This block carries a pair of spring-loaded contact jaws and joins them to a flat copper conductor in a 630 A plug-in box. Distances start at the face that meets the conductor.

- **Conductor:** two M8 bolts, 26 mm apart, pass through its 9 mm holes. They reach 13 mm into the block, or 18 mm at the earth position.
- **Jaws:** one on each side, 50 mm wide. Each presses on the block 16 mm from the face. Its contact line stands 5.9 mm inward of its flat, and the free gap between the two lines should be about 3 mm.
- **Sleeves:** two, 8 mm in diameter and 26 mm apart, 36 mm from the face. They cross from jaw to jaw and must slide, so that the jaws follow a busbar 1 mm off line.
- **Busbar edge:** 56 mm from the face at the nearest.
- **Earth position:** the block passes through a wall opening of 52 x 17 mm.
- **Current:** 630 A continuous, 50 kA rms prospective in a fault (first peak about 2.1 × 50 = 105 kA if nothing limits it).
- **Quantity:** 5,000 a year.

Every interface is a flat face or a straight hole, so the block can be cut from 50 x 15 mm copper bar, drilled and tapped. ETP copper carries the current, and silver plating keeps the jaw contacts low in resistance.

- **15 mm thick:** the jaws' contact lines reach 5.9 mm inward from each side, which leaves a free gap of 15 − 2 × 5.9 = about 3 mm. It also passes the 17 mm opening.
- **50 mm wide:** the jaws bear over their full width. The end face gives 750 − 2 × 64 = 622 mm² against the conductor, or about 1 A/mm².
- **50 mm long:** it supports the jaws beyond their sleeves while no busbar is in, and stops 6 mm short of the nearest busbar edge.
- **M8 threads, 20 mm deep:** they take the 18 mm reach at the earth position, so one block serves every position.
- **Sleeve holes, 8.4 mm:** 0.4 mm of play lets the sleeves slide. They lie behind the line where the jaws take the current, so they don't narrow its path.

The part in CadQuery (millimetres):

```python
"""Jaw strap."""

import cadquery as cq

STRAP = (50, 50, 15)
STRAP_HOLES = (-13, 13)
STRAP_TAP = 20
RIVET_Y = 36
SLEEVE_HOLE = 8.4

strap = (
    cq.Workplane("XY")
    .box(*STRAP, centered=(True, False, True))
    .faces("<Y")
    .workplane(origin=(0, 0, 0))
    .pushPoints([(u, 0) for u in STRAP_HOLES])
    .hole(8, STRAP_TAP)
    .faces(">Z")
    .workplane(origin=(0, 0, 0))
    .pushPoints([(u, RIVET_Y) for u in STRAP_HOLES])
    .hole(SLEEVE_HOLE)
)

result = strap
```
